A breaker's handle drives its contact carrier through a latch, which must give way when a hook is lifted. All positions are from the latch's 3 mm pivot peg, with the latch hooked. A link of 1.5 mm wire enters it 7 mm from the peg, 52.7 degrees forward of vertical, and pushes with 20 N on a lever of 2.9 mm, which turns the top forward. The hook stands just in front of the vertical through the peg and reaches down to 7.8 mm above it. A fixed block, 3.25 to 4.6 mm behind the peg and 3 to 5 mm above it, can serve as a stop: the latch must turn 8.3 degrees backward past the hook to reset, and 65 degrees forward from there when freed. Sideways there is 1.9 mm between carrier and release. It must last 20,000 operations; 180,000 a year.

The hooked edge does the wearing, so the latch is blanked from 1.5 mm DC01 and case-hardened to 56 HRC, 0.2 mm deep. The thickness leaves 0.4 mm of side play in the 1.9 mm space.

The edge lies 8.5 mm above the peg and overlaps the hook by 0.7 mm. At that distance the hook carries only 20 x 2.9 / 8.5 = 6.8 N, which keeps the tripping force low. The working face lies on a line through the peg, so the load pushes straight at the hook and doesn't lift it. Its edge radius is only 0.2 mm, to save overlap.

The outline uses the one fixed block twice: the rear flank meets it at full reset, and a shoulder lower down meets it after 65 degrees. The bores are 3.2 and 1.7 mm, 0.2 mm over peg and wire.

The part in build123d (millimetres):

```python
"""Latch, drawn at full reset, 8.3 degrees backward from where it hooks.

The origin lies on the contact carrier's pivot, 8.6 behind the latch's peg and 8 above it; forward is -Y, up is +Z.
"""

from math import cos, radians, sin
from build123d import *

PLAY = 0.1
PIN_D = 3
LATCH_SWING = 65
RESET = 8.3  # switched off, the link draws the latch so many degrees past the hook: 0.7 mm of link travel
LINK_D = 1.5
LATCH_PEG = (-8.6, -8)
LATCH_EYE = (-13.5, -3)
LATCH_TIP = 8.5
LATCH_X = (0.6, 2.1)


def turned(point, angle, about=(0, 0)):
    """A point of a piece that is turned by angle and has its pivot at about."""
    c, s = cos(radians(angle)), sin(radians(angle))
    return about[0] + point[0] * c - point[1] * s, about[1] + point[0] * s + point[1] * c


def side(x=0):
    return Plane.YZ.offset(x)


def disc(at, radius, mode=Mode.ADD):
    with Locations(at):
        Circle(radius, mode=mode)


y = LATCH_PEG[0]
throat, edge, heel = [turned(p, -RESET, LATCH_PEG) for p in ((0, LATCH_TIP - 2), (0, LATCH_TIP), (1.2, LATCH_TIP - 0.2))]
with BuildPart() as latch:
    with BuildSketch(side(LATCH_X[0])):
        with BuildLine():
            FilletPolyline(edge, throat, (-12, -0.5), (-16, -0.5), (-16, -4.6), (y - 1.4, -11.2),
                           *[turned((r, 0), angle - LATCH_SWING, LATCH_PEG) for r, angle in ((6.8, 18), (6.4, 33), (3.35, 33))],
                           (y + 3.2, -6.5), (y + 3.2, -2), heel, radius=(0.2, 0.5, 1.5, 2.2, 2, 3, 0.8, 0.8, 0.6, 2, 2, 0.6), close=True)
        make_face()
        disc(LATCH_PEG, PIN_D / 2 + PLAY, Mode.SUBTRACT)
        disc(LATCH_EYE, LINK_D / 2 + PLAY, Mode.SUBTRACT)
    extrude(amount=LATCH_X[1] - LATCH_X[0])

result = latch.part
```
